We need the magnet body of a spring-closed brake. Its front face is the datum.

- Armature: a steel ring, 66 to 164 across, pulled back 0.4 (0.8 when worn) against eight springs, 13 across and 32.4 long, 3.3 kN together when compressed.
- Coil: a potted ring, 96.2 to 131.8 across, 31 high, with a cable of 7 leaving backwards.
- Mounting: four M8 screws through adjusting sleeves threaded M14 x 1, and two dowels of 8, all on a 75.5 radius. The body slides on the dowels when the gap is reset.
- Shaft: a toothed hub 52 across reaches 4.5 in, and its 42 neck reaches 29.5.
- Behind: a tachogenerator 84 across, on two M4 screws at radius 33, must run true to the shaft. A cover has four M5 screws at radius 53.5.
- Rim: a rubber dust band grips it with a bead 3 wide, which starts 2 behind the front face. A P-clip holds the coil's cable, on one M4 screw 40 behind the front face and 25° round from where the cable comes out.

It works inside a cowl 206 wide.

The body carries the coil's flux, so it is mild steel, S235, turned from bar to 170 by 48 and then drilled and milled.

The coil's groove is 32 deep, which leaves 16 of steel behind it. At radius 48 that back has 2π × 48 × 16 = 4,800 mm², about as much as the inner pole's 4,600, so neither chokes the other. A pull of 3.8 kN, which I aim for at the worn gap, needs about 1 T there.

Springs, sleeves and dowels share the outer pole on one 75.5 radius. The spring pockets are 13.5 wide and 32 deep, with 2.75 of wall to the coil. The sleeves' threads go 16 deep, and the M8 screws pass on through.

The bore is 46, opened to 58 for the first 10 to clear the hub's teeth. At the back, a recess of 84.05 by 3 centres the tachogenerator. A hole of 10 in the groove's floor lets the cable out.

The part in CadQuery (millimetres):

```python
"""Brake yoke. The recess in its back centres the tachogenerator; the coil's cable leaves through the floor of its groove."""

from math import cos, radians, sin, tan
import cadquery as cq

PITCH = {3: 0.5, 4: 0.7, 5: 0.8, 6: 1, 8: 1.25, 10: 1.5, 14: 1, 16: 1.5, 20: 1.5}
TAP_DRILL = {3: 2.5, 4: 3.3, 5: 4.2, 6: 5, 8: 6.8, 10: 8.5, 14: 13, 16: 14.5, 20: 18.5}
CLEAR = {3: 3.4, 4: 4.5, 5: 5.5, 6: 6.6, 8: 9}
HOUSING_X, HOUSING_L = -47, 443
HOUSING_END = HOUSING_X - HOUSING_L
REAR_T = 20
BRAKE_X = HOUSING_END - REAR_T
DISC_T = 5
LINING_T = 3
ARMATURE_T = 9.6
BRAKE_GAP = 0.4
YOKE_D, YOKE_L, YOKE_BORE, YOKE_RECESS_D, YOKE_RECESS_L = 170, 48, 46, 58, 10
COIL_R, COIL_DEPTH, COIL_LEAD_R, COIL_LEAD_ANGLE, COIL_LEAD_D = (48, 66), 32, 60.5, 105, 10
BRAKE_R = 75.5
BRAKE_SCREW_ANGLE = 60
SPRING_ANGLES = tuple(a + b for a in range(0, 360, 90) for b in (0, 30))
POCKET_D = 13.5
POCKET_DEPTH = 32
SLEEVE_D = 14
YOKE_THREAD = 16
DOWEL_ANGLE = 15
DOWEL_HOLE = (8.05, 17)
BAND_GROOVE = (2, 3, 0.8)
P_CLIP_X = -571
P_CLIP_ANGLE = 80
P_CLIP_THREAD = 8
ARMATURE_X = BRAKE_X - 2 * LINING_T - DISC_T
YOKE_X = ARMATURE_X - ARMATURE_T - BRAKE_GAP
YOKE_END = YOKE_X - YOKE_L
TACHO_SCREW_R = 33
TACHO_RECESS = (84.05, 3)
HOOD_SCREW_R = 53.5
SENSOR_THREAD = 10
TACHO_X = YOKE_END + TACHO_RECESS[1]


def polar(radius, angle):
    return radius * cos(radians(angle)), radius * sin(radians(angle))


def circle_of(radius, count, start=0):
    return [polar(radius, start + 360 * k / count) for k in range(count)]


def lean(height, angle):
    return height * tan(radians(angle))


def turned(points):
    """A round piece from its half section (radius, z)."""
    return cq.Workplane("XZ").polyline(points).close().revolve(360, (0, 0, 0), (0, 1, 0))


def tapped(d, depth):
    """A blind tapped hole down from z = 0, with the rest of its drilled hole."""
    r, end = TAP_DRILL[d] / 2, depth + 2 * PITCH[d]
    return turned([(0, 0), (d / 2, 0), (d / 2, -depth), (r, -depth), (r, -end), (0, -end - lean(r, 20))])


def reamed(d, depth):
    """A blind reamed hole down from z = 0, with the rest of its drilled hole."""
    r, end = (round(d) - 0.2) / 2, depth + 1
    return turned([(0, 0), (d / 2 + 0.5, 0), (d / 2, -0.5), (d / 2, -depth), (r, -depth), (r, -end), (0, -end - lean(r, 20))])


def band_groove(edge, way):
    """The groove for a bead of the dust band, as (radius, z), going from an edge up (1) or down (-1)."""
    (start, width, depth), r = BAND_GROOVE, YOKE_D / 2
    near, far = edge + way * start, edge + way * (start + width)
    return [(r, near), (r - depth, near), (r - depth, far), (r, far)]


def hood_screws():
    return circle_of(HOOD_SCREW_R, 4, BRAKE_SCREW_ANGLE)


def copies(tool, places):
    """The tool repeated at each (x, y)."""
    return cq.Workplane("XY").pushPoints(places).eachpoint(lambda loc: tool.val().moved(loc))


outer, bore, recess, register, floor = YOKE_D / 2, YOKE_BORE / 2, YOKE_RECESS_D / 2, TACHO_RECESS[0] / 2, TACHO_X - YOKE_X
brake_screws = circle_of(BRAKE_R, 4, BRAKE_SCREW_ANGLE)

yoke = turned([(recess, 0), (outer, 0), *band_groove(0, -1), (outer, 1 - YOKE_L), (outer - 1, -YOKE_L), (register + 0.5, -YOKE_L), (register, 0.5 - YOKE_L), (register, floor),
               (bore, floor), (bore, -YOKE_RECESS_L), (recess, -YOKE_RECESS_L)])
yoke = (
    yoke.copyWorkplane(cq.Workplane("XY"))
    .circle(COIL_R[1]).circle(COIL_R[0]).cutBlind(-COIL_DEPTH)
    .pushPoints([polar(BRAKE_R, a) for a in SPRING_ANGLES]).circle(POCKET_D / 2).cutBlind(-POCKET_DEPTH)
    .pushPoints(brake_screws).hole(CLEAR[8])
    .pushPoints([polar(COIL_LEAD_R, COIL_LEAD_ANGLE)]).hole(COIL_LEAD_D)
)
yoke = yoke.cut(copies(tapped(SLEEVE_D, YOKE_THREAD), brake_screws))
yoke = yoke.cut(copies(reamed(*DOWEL_HOLE), circle_of(BRAKE_R, 2, DOWEL_ANGLE)))

for d, z, places in ((5, -YOKE_L, hood_screws()), (4, floor, circle_of(TACHO_SCREW_R, 2))):
    screw_hole = tapped(d, SENSOR_THREAD + 2).rotate((0, 0, 0), (1, 0, 0), 180).translate((0, 0, z))
    yoke = yoke.cut(copies(screw_hole, places))

# Where the P-clip's screw enters the yoke
clip_hole = (
    tapped(4, P_CLIP_THREAD)
    .rotate((0, 0, 0), (0, 1, 0), 90)
    .translate((YOKE_D / 2, 0, P_CLIP_X - YOKE_X))
    .rotate((0, 0, 0), (0, 0, 1), P_CLIP_ANGLE)
)
result = yoke.cut(clip_hole)
```
